Design the small cap that brings a 5.5 mm signal lead out of a motor's encoder cover, holds it against pull and twist, and keeps washing jets out at 100 °C. From the flat seat upward come a rubber ring gasket of 5.8 mm bore, 12.8 mm outside and 1 mm thick, a rubber grommet 3.2 mm high that tapers 5° a side from 9 mm, and a hexagonal ring crimped on the lead, 6.6 mm across flats and 3 mm long. The seat has four M2 threads at 10.6 mm along the shaft and 16.6 mm across it, for 6 mm pan-head screws that may enter 3.9 mm; there is room for 20 mm along, 30 mm across and 20 mm of height, and the yearly need is 50,000.

Everything the cap holds is stacked on one axis, so a single core can form its inside. That makes it an injection moulding, in glass-filled PA6 of the V0 grade.

From the seat up, a recess 0.8 mm deep squeezes the 1 mm gasket by a fifth. A cone of 8.6 mm at its foot is 0.2 mm a side smaller than the grommet and presses it onto the lead. Above it a hexagon of 6.8 mm takes the crimped ring and stops it turning. The roof is 1.3 mm thick with a 5.8 mm hole, too small for the ring, so a pull on the lead ends there.

The base is 17.4 x 22 mm. Counterbores leave 2.8 mm under the screw heads, so the screws enter 3.2 mm. The whole is 8.3 mm high.

CAD program (CadQuery, mm):

```python
"""Encoder outlet."""

import math
import cadquery as cq

M2_CLEAR = 2.4
DRAFT, CORE_DRAFT = 1, 2.5
BASE_H, CAP_HEAD_Z, CAP_HEAD_ROOM = 4.4, 2.8, 4.4
GASKET_ROOM = 0.8
GASKET_WEB = 3
SQUEEZE = 0.2
SCALLOP_D = 5
RING_PLAY = 0.2
OUTLET_H = 8.3
OUTLET_SCREWS = (10.6, 16.6)
OUTLET_BASE, OUTLET_HOOD, OUTLET_LEAN = (17.4, 22), (12.4, 15), 15
SIGNAL_HOLE = 5.8
BUSH_D, BUSH_H, BUSH_TAPER = 9, 3.2, 5
SIGNAL_RING = (6.6, 5, 3)  # crimped on the jacket: across flats, bore and length


def level(z):
    return cq.Workplane("XY", origin=(0, 0, z))


def lean(depth, angle):
    return depth * math.tan(math.radians(angle))


def revolved(points):
    """A half section of (radius, z) points, revolved about z."""
    return cq.Workplane("XZ").polyline(points).close().revolve(360, (0, 0, 0), (0, 1, 0))


rise = OUTLET_H - BASE_H
base = cq.Sketch().rect(*OUTLET_BASE).vertices().fillet(1.5)
outlet = cq.Workplane("XY").placeSketch(base).extrude(BASE_H, taper=DRAFT).faces(">Z").edges().fillet(0.3)
hood = level(BASE_H).rect(*OUTLET_HOOD).extrude(rise, taper=OUTLET_LEAN)
outlet = outlet.union(hood).faces(">Z").edges().fillet(0.5)
outlet = (
    outlet.copyWorkplane(level(OUTLET_H))
    .rarray(*OUTLET_SCREWS, 2, 2)
    .circle(SCALLOP_D / 2 + lean(rise, CORE_DRAFT))
    .cutBlind(-rise, taper=CORE_DRAFT)
)
outlet = (
    outlet.copyWorkplane(level(BASE_H))
    .rarray(*OUTLET_SCREWS, 2, 2)
    .cboreHole(M2_CLEAR, CAP_HEAD_ROOM, BASE_H - CAP_HEAD_Z, BASE_H)
)
# gasket recess, the cone that squeezes the grommet, and the hexagon that holds the lead's crimp ring
recess, cone, top = SIGNAL_HOLE / 2 + GASKET_WEB + 0.6, BUSH_D / 2 - SQUEEZE, GASKET_ROOM + BUSH_H
outlet = outlet.cut(
    revolved([(0, 0), (recess, 0), (recess, GASKET_ROOM), (cone, GASKET_ROOM), (cone - lean(BUSH_H, BUSH_TAPER), top), (SIGNAL_HOLE / 2, top),
              (SIGNAL_HOLE / 2, OUTLET_H), (0, OUTLET_H)])
)
ring_corners = (SIGNAL_RING[0] + RING_PLAY) / math.cos(math.pi / 6)
ring = level(top).polygon(6, ring_corners).extrude(SIGNAL_RING[2], taper=DRAFT / 2)

result = outlet.cut(ring)
```
